Each of a hexacopter's six motors stands on a flat mount across the end of a tubular arm. Design that mount; 1,800 a year. Measure from the rotor's axis, with x outward along the arm.

- Below it, two clamp blocks 30 mm wide grip the arm at x = ±24.5. Four M2.5 through bolts pass at 49 × 25 mm.
- The motor's base has four M3 threads on a 25 mm circle, two of them on the arm's line. Spare motors may have 16 or 19 mm circles.
- The motor's shaft end and its 7 mm retaining clip must stay free.
- Three motor leads go down through the mount at x = 30.5, 2.5 mm apart. Their sleeved connectors, 5.4 mm across, must pass.
- Thrust is 14 N upward.
- Dust, vibration and rough handling; cheap to replace.

A motor pulling 14 N midway between clamps 49 mm apart bends the plate by 14 × 49 / 4 = 172 N mm. Across the shaft opening, 19.6 mm of width is left between the cut-outs. In 2 mm laminate that gives 172 / 13 = 13 MPa, so phenolic sheet is strong enough, and it is cheap to rout.

The plate is 30 mm wide over the clamps and swells to a 41 mm disc under the motor, which puts material beside the screw slots. Four slots on the main axes take screw circles from 19 to 25 mm, and four at 45° take 16 to 19 mm, so spare motors fit without drilling. A 9 mm opening clears the shaft's clip.

The outer end bows out to 35.5 mm to make room for a curved slot, 6 mm wide. The leads' connectors pass through it one after another, and a 2 mm band of laminate closes it outside.

The part in CadQuery (millimetres):

```python
"""Motor plate."""

import math

import cadquery as cq

M25_CLEAR = 2.7
M3_CLEAR = 3.2
PLATE_ROUND = 3
MOUNT_W = 30
MOUNT_BOLTS = (49, 25)
MOTOR_PLATE_T = 2
MOTOR_PLATE_D = 41
MOTOR_PLATE_BACK, MOTOR_PLATE_TIP = (-28, -30), (32, 35.5)  # at the corners, on the centre line
LOOP_SLOT, LOOP_SLOT_SPAN, LOOP_SLOT_W = (29.5, 30.5), 16, 6  # passes a sleeved 3.5 mm bullet connector
SHAFT_OPENING = 9
MOTOR_SLOTS = ((19, 25), (16, 19))  # hole spacings that the straight and the slanted slots take

(back, tail), (front, tip), half = MOTOR_PLATE_BACK, MOTOR_PLATE_TIP, MOUNT_W / 2

plate = (
    cq.Workplane("XY")
    .moveTo(back, -half)
    .lineTo(front, -half)
    .threePointArc((tip, 0), (front, half))
    .lineTo(back, half)
    .threePointArc((tail, 0), (back, -half))
    .close()
    .extrude(MOTOR_PLATE_T)
    .union(cq.Workplane("XY").circle(MOTOR_PLATE_D / 2).extrude(MOTOR_PLATE_T))
    .edges("|Z")
    .fillet(PLATE_ROUND)
)

# The loop slot follows an arc centred on the x axis
rise = LOOP_SLOT[1] - LOOP_SLOT[0]
loop_r = ((LOOP_SLOT_SPAN / 2) ** 2 + rise**2) / (2 * rise)
loop_x = LOOP_SLOT[1] - loop_r
loop_angle = math.asin(LOOP_SLOT_SPAN / 2 / loop_r)
inner, outer = loop_r - LOOP_SLOT_W / 2, loop_r + LOOP_SLOT_W / 2
inner_x, inner_y = loop_x + inner * math.cos(loop_angle), inner * math.sin(loop_angle)
outer_x, outer_y = loop_x + outer * math.cos(loop_angle), outer * math.sin(loop_angle)
loop = (
    cq.Workplane("XY")
    .moveTo(outer_x, -outer_y)
    .threePointArc((loop_x + outer, 0), (outer_x, outer_y))
    .tangentArcPoint((inner_x, inner_y), relative=False)
    .threePointArc((loop_x + inner, 0), (inner_x, -inner_y))
    .tangentArcPoint((outer_x, -outer_y), relative=False)
    .close()
    .extrude(MOTOR_PLATE_T)
)
plate = plate.cut(loop)

plate = plate.cut(cq.Workplane("XY").circle(SHAFT_OPENING / 2).extrude(MOTOR_PLATE_T))
for turn, (least, most) in zip((0, 45), MOTOR_SLOTS):
    slots = (
        cq.Workplane("XY")
        .polarArray((least + most) / 4, turn, 360, 4)
        .slot2D((most - least) / 2 + M3_CLEAR, M3_CLEAR)
        .extrude(MOTOR_PLATE_T)
    )
    plate = plate.cut(slots)
plate = plate.cut(
    cq.Workplane("XY").rarray(*MOUNT_BOLTS, 2, 2).circle(M25_CLEAR / 2).extrude(MOTOR_PLATE_T)
)

result = plate
```
